Design the conductor that takes one motor phase from a circuit board inside the case to a lead core outside it. It carries 2.6 A steadily and 7.8 A in peaks, at up to about 115 °C. Measured outward from the motor's axis, its solder pad on the board runs from 19.5 to 23.1 mm, a moulded plastic holder grips it from 27.6 to 32.5 mm, and the core, 0.5 mm² stranded copper, is soldered to it at 35.5 mm.

Everything lies in one plane, the board's face. Soldered coil pins stand 3.1 to 3.4 mm to either side of its centreline, 22 to 25 mm out, and its neighbours, on other phases, are 6.5 mm away. Three go into each motor, so 300,000 a year.

Pad, holder and core share a plane, so the tab can stay a flat blank without a bend. It is pierced and blanked from 0.5 mm brass strip, tumbled, and tinned for the two solder joints.

The leg is 1.4 mm wide, which keeps its edge 2.4 mm or more from the centres of the coil pins. Its section is 0.7 mm², so 2.6 A makes 3.7 A/mm² and the peak 11 A/mm². Over 16 mm that is about 1.4 milliohms, or 0.01 W at rated current.

From 30.8 mm out the tab widens to a 2.8 mm head. The shoulders lie inside the holder and stop the tab being pushed inward while the core is soldered. The core hooks through a 1.2 mm eye; beside it 0.8 mm² of brass remains, more than in the leg. Neighbouring heads are 3.7 mm apart.

CAD program (FreeCAD, mm):

```python
"""Phase tab. Its foot, at the origin, lies 19.5 out from the motor's axis, and +Y points outward. The foot is soldered flat on the circuit board; a core of the lead is hooked through the eye and soldered."""

import FreeCAD as App
import Part
from FreeCAD import Vector

TAB_T = 0.5
TAB_FOOT = 19.5
TAB_LEG_W, TAB_HEAD_W, TAB_NECK_AT, TAB_EYE = 1.4, 2.8, 30.8, 1.2
POWER_Y = 35.5
eye = True


def rounded_plate(width, length, radius, y):
    """Plate centred on X that starts at y, with its upright edges rounded."""
    plate = Part.makeBox(width, length, TAB_T, Vector(-width / 2, y, 0))
    upright = [e for e in plate.Edges if e.BoundBox.ZLength > TAB_T / 2]
    return plate.makeFillet(radius, upright)


neck, eye_at = TAB_NECK_AT - TAB_FOOT, POWER_Y - TAB_FOOT
leg = rounded_plate(TAB_LEG_W, eye_at, 0.4, 0)
head = rounded_plate(TAB_HEAD_W, eye_at - neck + TAB_HEAD_W / 2, 0.5, neck)
tab = leg.fuse(head).removeSplitter()
if eye:
    tab = tab.cut(Part.makeCylinder(TAB_EYE / 2, TAB_T + 2, Vector(0, eye_at, -1)))

result = tab
Part.show(result)
```
